A vacuum gripper hangs under a robot's extension tube. This part connects the two and closes the gripper's top.

From the centre of the tube:
- Tube end: 48 mm across, four M6 threads on a 36 mm circle at 45°.
- Gripper: flat top, 134 mm wide, with M5 threads at (±52, ±59). In it is a window of 104 x 88 mm, which this part has to cover.
- An 8 mm air tube and a 3 mm lead come down the middle through a rubber bush. The bush sits in an 18 mm hole up to 8 mm deep and has a 22 mm flange below.
- Order of assembly: this part goes onto the tube first; the gripper is then screwed on from above.
- Load: 20 kg cartons, 25 N m of bending, 107 N m of torque if the gripper jams.
- 600 a year. Keep it light: it rides at the end of the arm.

This can be a flat plate: 126 x 130 mm, laser cut from 8 mm 6061, then drilled and countersunk. It overlaps the gripper's window by 11 mm at two sides and 21 at the others, and stays inside the gripper's 134 mm width.

The tube's screws go in from below and are countersunk. Their heads come close to the middle, and sunk flush they leave a flat seat for the bush's flange. They also hold by shape: a jam at 107 N m puts 107 / (4 × 0.018) = 1.5 kN of shear on each, without counting friction.

Through the line of these screws about 98 mm of width remains, so 25 N m gives 25,000 / (98 × 8² / 6) = 24 N/mm². That is low for 6061. The 8 mm also gives the bush its full grip.

Four 5.5 mm holes near the corners take the gripper's screws. They lie outside the tube, where a straight key reaches them from above.

The part in build123d (millimetres):

```python
"""Gripper plate."""

import math
from types import SimpleNamespace as Sizes
from build123d import *

EXTENSION = Sizes(flange=8, top=72, bottom=56, cone=139, neck=48, length=169, bore=25, circle=36, pilot=68, hollow=(62, 50, 110))
GRIPPER_PLATE, GRIPPER_PLATE_HOLE = (126, 130, 8), 52
CABLE_BUSH = Sizes(plate=18, grip=1.4, flange=22, t=2, tube=(0, 2), lead=(0, -5.5))
GRIPPER = Sizes(length=345, w=134, h=50, top=5, floor=3, side=3, corner=15, line=59, end=5)
CLEARANCE = {3: 3.4, 4: 4.5, 5: 5.5, 6: 6.6, 8: 9, 10: 11, 12: 13.5}
COUNTERSINK = {4: 9.6, 5: 12, 6: 14.2}
CUT = Mode.SUBTRACT
UP = (Align.CENTER, Align.CENTER, Align.MIN)
FLIP = Rot(180, 0, 0)


def polar(radius, angle):
    return radius * math.cos(math.radians(angle)), radius * math.sin(math.radians(angle))


def corners(x, y, about=(0, 0)):
    return [(about[0] + i * x, about[1] + j * y) for i, j in ((1, 1), (-1, 1), (-1, -1), (1, -1))]


def spots(points, z=0):
    return [Pos(x, y, z) for x, y in points]


def circle(d, count, z=0, start=0):
    return spots([polar(d / 2, start + 360 * k / count) for k in range(count)], z)


def on(frame, places):
    return [frame * place for place in places]


def drilled(d, depth, at, through=True, **more):
    """One line of a hole chart. Each hole runs down the -z of its place."""
    return Sizes(**{**dict(d=d, depth=depth, at=at, through=through, tap=0, ream=False, bore=None, sink=0, seat=0), **more})


def cleared(size, depth, at):
    return drilled(CLEARANCE[size], depth, at)


def countersunk(size, depth, at):
    return drilled(CLEARANCE[size], depth, at, sink=COUNTERSINK[size], seat=(COUNTERSINK[size] - 2.24 * size) / 2)


def broken(profile):
    """(diameter, z) corners; a third number chamfers that corner."""
    points = []
    for k, (d, z, *size) in enumerate(profile):
        if not size:
            points.append((d, z))
            continue
        for other in (profile[k - 1], profile[(k + 1) % len(profile)]):
            share = size[0] / math.hypot((other[0] - d) / 2, other[1] - z)
            points.append((d + (other[0] - d) * share, z + (other[1] - z) * share))
    return points


def turned(profile, mode=Mode.ADD):
    """Revolves a closed profile of (diameter, z) about z."""
    with BuildSketch(Plane.XZ) as section:
        Polygon(*[(d / 2, z) for d, z in broken(profile)], align=None)
    return revolve(section.sketch, Axis.Z, mode=mode)


def drill(chart):
    """Cuts the holes of a chart. Threads are plain, at the major diameter."""
    for hole in chart:
        air = 0.2
        wall = [(hole.d, air), (hole.d, -hole.depth)]
        if hole.tap:
            wall = [(hole.tap, air), (hole.tap, -hole.thread)] + ([] if hole.through else [(hole.d, -hole.thread), wall[1]])
        elif hole.bore:
            wall = [(hole.bore[0], air), (hole.bore[0], -hole.seat), (hole.d, -hole.seat), wall[1]]
        elif hole.sink:
            wall = [(hole.sink + 2 * air, air), (hole.d, (hole.d - hole.sink) / 2), wall[1]]
        cutter = turned([(0, air), *wall, (0, -hole.depth)], Mode.PRIVATE)
        with Locations(*hole.at):
            add(cutter, mode=CUT)


def slab(w, h, z0, z1, r=0, at=((0, 0),), mode=Mode.ADD):
    """Extrudes a rectangle with corner radius r about each point."""
    with BuildSketch(Plane.XY.offset(z0)) as outline:
        with Locations(*at):
            RectangleRounded(w, h, r) if r else Rectangle(w, h)
    return extrude(outline.sketch, z1 - z0, mode=mode)


def rod(d, z0, z1, at=((0, 0),), mode=Mode.ADD):
    with Locations(*spots(at, min(z0, z1))):
        Cylinder(d / 2, abs(z1 - z0), align=UP, mode=mode)


GRIPPER_BOLTS = corners(GRIPPER_PLATE_HOLE, GRIPPER.line)
GRIPPER_PLATE_HOLES = [countersunk(6, GRIPPER_PLATE[2], on(FLIP, circle(EXTENSION.circle, 4, 0, 45))), cleared(5, GRIPPER_PLATE[2], spots(GRIPPER_BOLTS, GRIPPER_PLATE[2]))]

with BuildPart() as plate:
    slab(*GRIPPER_PLATE[:2], 0, GRIPPER_PLATE[2], 8)
    rod(CABLE_BUSH.plate, 0, GRIPPER_PLATE[2], mode=CUT)
    drill(GRIPPER_PLATE_HOLES)

result = plate.part
```
